Two coil springs share one axis under a gripper's cylinder, and this piece keeps both straight and gives the smaller one its upper seat. Measured down from the roof of their pocket, a 2.4 mm peg 2.5 mm long locates the piece; the larger spring, 5.8 mm inside, stands on the roof and ends on two moving arms that rise to 6.25 mm. The smaller spring, 3.2 mm outside and 2.5 mm inside, pushes up with 2.6 to 3.8 N from a floor that rises to 16.7 mm, passing between the arms. Make 3,000 a year, for 5 to 90 °C.

The small spring always pushes upward, so the guide needs no fastening. A socket of 2.5 mm slips over the peg, and at 2.8 mm deep it lets the guide's face seat on the roof before the peg bottoms.

The body is 5.5 mm across, which centres the large spring with 0.15 mm all round. It is 5.8 mm long and so stays about 0.45 mm clear of the arms at their highest. Its lower end is the small spring's seat.

From there a 2.3 mm stem runs 7.4 mm down inside the small spring, with 0.1 mm of clearance all round, and keeps that slender coil from bowing. The stem ends 13.2 mm below the roof, 3.5 mm short of the rising floor.

Stepped and round, it is a plain turning job in brass C360. Chamfers on the stem, body and socket help the springs and peg to enter.

The model, in OpenSCAD:

```openscad
// Spring guide. The face that bears on the pocket's roof is at z = 0, and the stem points to -z.

$fn = 96;

lead_in = 0.3;  // chamfer at the socket's mouth and on the lower ends of the body and stem
post_d = 5.5;
post_l = 5.8;
stem_d = 2.3;
stem_l = 7.4;
socket_d = 2.5;  // a slip fit on the roof's peg: the small spring keeps it home
socket_depth = 2.8;
eps = 0.01;

// Hangs down from z = 0, with its lower end chamfered
module post(d, l) {
    rotate_extrude()
        polygon([
            [0, -l],
            [d / 2 - lead_in, -l],
            [d / 2, -l + lead_in],
            [d / 2, 0],
            [0, 0]
        ]);
}

module socket() {
    rotate_extrude()
        polygon([
            [0, -socket_depth],
            [socket_d / 2, -socket_depth],
            [socket_d / 2, -lead_in],
            [socket_d / 2 + lead_in + eps, eps],
            [0, eps]
        ]);
}

difference() {
    union() {
        post(post_d, post_l);
        post(stem_d, post_l + stem_l);
    }
    socket();
}
```
